An obstacle sensor on the front of a truck's mast must look 20° above the horizontal, but the mast's face is upright. The sensor weighs 0.27 kg and has a square back of 65 mm with four M3 threads, 8 mm deep, at 48 mm across and 36 mm up. Its plug points upward along the case. The mast is a hollow steel column there, 150 mm wide and 3 mm thick, and can't be reached from inside. Its face has two M5 clinch nuts, level with each other and 86 mm apart. Indoors, at head height, the part sees only light knocks. One goes on each truck, 25 a year.

It is a wedge: 66 mm square, 22 mm thick in the middle, with its front face tilted back by 20°. At 25 a year a mould would never pay, and folded sheet would need several bends and leave the back of the sensor open. Printed in PA12 powder, the slope, the ears and the deep holes come in one piece.

The sensor is screwed on from behind, before the wedge goes on the mast. Wide holes lead through the thick body and stop 6 mm under the slope, so the same M3 x 12 screw fits at all four places and enters the sensor by 6 mm.

Two ears, 5 mm thick, carry M5 screws 86 mm apart. They lie beside the sensor, where a key reaches them from the front, and at 104 mm over both they stay within the column.

CAD program (CadQuery, mm):

```python
"""Sensor mount. Its back lies on z = 0; z points away from the mast, and y points up."""

import math

import cadquery as cq

CLEAR = {3: 3.4, 4: 4.5, 5: 5.5, 6: 6.6, 8: 9.0, 10: 11.0, 12: 13.5}
EYE_TILT = 20
EYE_MOUNT = (66, 22)
EYE_EARS = 86
EYE_SCREWS = (48, 36)
EYE_WALL = 6
EYE_EAR_T = 5

tilt = math.radians(EYE_TILT)
EYE_SEAT = cq.Plane(
    origin=(0, 0, EYE_MOUNT[1]),
    xDir=(1, 0, 0),
    normal=(0, math.sin(tilt), math.cos(tilt)),
)

side = EYE_MOUNT[0]
depth = 2 * EYE_MOUNT[1]

above_seat = cq.Workplane(EYE_SEAT).rect(3 * side, 3 * side).extrude(2 * depth)
ears = (
    cq.Workplane("XY")
    .slot2D(EYE_EARS + 18, 20)
    .rarray(EYE_EARS, 1, 2, 1)
    .circle(CLEAR[5] / 2)
    .extrude(EYE_EAR_T)
)
screw_holes = (
    cq.Workplane(EYE_SEAT)
    .rarray(*EYE_SCREWS, 2, 2)
    .circle(CLEAR[3] / 2)
    .extrude(-depth)
)
screw_wells = (
    cq.Workplane(EYE_SEAT)
    .workplane(offset=-EYE_WALL)
    .rarray(*EYE_SCREWS, 2, 2)
    .circle(3.5)
    .extrude(-depth)
)

mount = (
    cq.Workplane("XY")
    .rect(side, side)
    .extrude(depth)
    .edges("|Z")
    .fillet(6)
    .cut(above_seat)
    .union(ears)
    .cut(screw_holes)
    .cut(screw_wells)
)

result = mount
```
